- Swinging arm that presses a measuring wheel against a moving table. Datum: the pivot axis at the arm's back face; X toward the wheel, mm.
- Pivot: a bush, 15.05 outside, pressed in from behind. Its seat is 3.3 long, and it must stand slightly proud at the front.
- Encoder on the back face at X 105: pilot 20 diameter, three M3 threads on a 30 circle at 60°, 180° and 300°, case 38 diameter. Its shaft carries the wheel in front.
- Spring anchor: an M4 screw from behind at (77.5, −14). The spring pulls toward the pivot with up to 75 N, 6.6 behind the back face.
- Wheel load 5 to 15 N, centred 21 in front of the back face.
- In plain view; dry indoor use. Build rate 400 a year.

Everything bolts to one plane, so a flat plate will do: 3 mm stainless 304, laser cut and polished, with no coating to build up in the bush's seat. The bush then stands 0.3 mm proud.

The outline is two arcs joined by straight flanks. The pivot end has a radius of 16.5 mm, leaving 9 mm round the bush. The encoder end has 20.5 mm, leaving 3.8 mm outside the screw holes and covering the 38 mm case.

The spring's pull is offset 8.1 mm from the plate's middle and bends it with 75 × 8.1 = 610 N mm. At the bush, where 18 mm of width is left, that gives about 22 MPa.

Only the bush's seat is reamed, with a 0.3 mm chamfer at the back where the bush enters. The pilot hole has 0.2 mm of play and the screw holes are 3.4 mm. The M4 anchor is tapped straight into the plate. An open 8 mm hole stands 20 mm from the pivot.

The part in build123d (millimetres):

```python
"""Encoder arm."""

from math import asin, cos, radians, sin
from build123d import *

CLEARANCE = {3: 3.4, 4: 4.5, 5: 5.5, 6: 6.6, 18: 18.5}
ARM_L, ARM_T, ARM_PIVOT_R, ARM_HEAD_R = 105, 3, 16.5, 20.5
ARM_HOLE_AT, ARM_HOLE_D = 20, 8
BUSH_D = 15
BUSH_EDGE = 0.3
SPRING_POST = (77.5, -14)  # on the arm
ENCODER_PCD = 30
PILOT_D = 20
ENCODER_HOLES = [(ENCODER_PCD / 2 * cos(radians(a)), ENCODER_PCD / 2 * sin(radians(a))) for a in (60, 180, 300)]
PILOT_HOLE_D = PILOT_D + 0.2

taper = asin((ARM_HEAD_R - ARM_PIVOT_R) / ARM_L)
near = (-ARM_PIVOT_R * sin(taper), ARM_PIVOT_R * cos(taper))
far = (ARM_L - ARM_HEAD_R * sin(taper), ARM_HEAD_R * cos(taper))
with BuildPart() as arm:
    with BuildSketch():
        with BuildLine():
            ThreePointArc(near, (-ARM_PIVOT_R, 0), (near[0], -near[1]))
            Line((near[0], -near[1]), (far[0], -far[1]))
            ThreePointArc((far[0], -far[1]), (ARM_L + ARM_HEAD_R, 0), far)
            Line(far, near)
        make_face()
    extrude(amount=ARM_T)
    with Locations(Rot(180, 0, 0)):
        CounterSinkHole(BUSH_D / 2, BUSH_D / 2 + BUSH_EDGE, counter_sink_angle=90)
    with Locations((ARM_HOLE_AT, 0)):
        Hole(ARM_HOLE_D / 2)
    with Locations(SPRING_POST):
        Hole(4 / 2)
    with Locations((ARM_L, 0)):
        Hole(PILOT_HOLE_D / 2)
        with Locations(*ENCODER_HOLES):
            Hole(CLEARANCE[3] / 2)

result = arm.part
```
